A facing is wanted for the sloping front of the hump on top of a radio transmitter, 2,000 a year. The slope is 15 mm high, about 60 mm wide at its foot and 42 mm at its crest, with 1.5 mm rounded edges. Right behind its 2 mm plastic wall lies a flat 2.4 GHz aerial, 34 × 6 mm, centred on the slope, and the facing mustn't weaken its signal. Hands and bags brush against it.

The aerial rules out metal and metallic film, so the facing is 0.5 mm PET, die cut and self-adhesive. It adds little to the 2 mm wall that the signal already crosses.

It is 11 mm high, which leaves about 2 mm of the slope free above and below and keeps the film off the rounded edges, where it would peel. The outline is 34 mm wide at the foot, swells to 40 mm and draws in to a shallow point at the crest, as the hump itself narrows upward. All corners have a 1.5 mm radius against lifting. There are no holes, since nothing passes through the slope.

The model, in build123d:

```python
"""Aerial plate."""

from build123d import *

FILM_T = 0.5


def both_sides(half):
    """A closed outline from its +x half."""
    return half + [(-x, y) for x, y in reversed(half) if x]


def rounded(points, radius):
    with BuildSketch() as outline:
        with BuildLine():
            Polyline(*points, close=True)
        make_face()
        if radius:
            fillet(outline.vertices(), radius)
    face = outline.sketch.face()
    return face if face.normal_at().Z > 0 else -face


AERIAL_PLATE = both_sides([(17, -5.5), (20, -1), (16.5, 4.2), (0, 5.5)]), 1.5, []


def film(corners, radius, holes):
    with BuildPart() as plate:
        with BuildSketch():
            add(rounded(corners, radius))
            for x, y, d in holes:
                with Locations((x, y)):
                    Circle(d / 2, mode=Mode.SUBTRACT)
        extrude(amount=FILM_T)
    return plate.part


result = film(*AERIAL_PLATE)
```
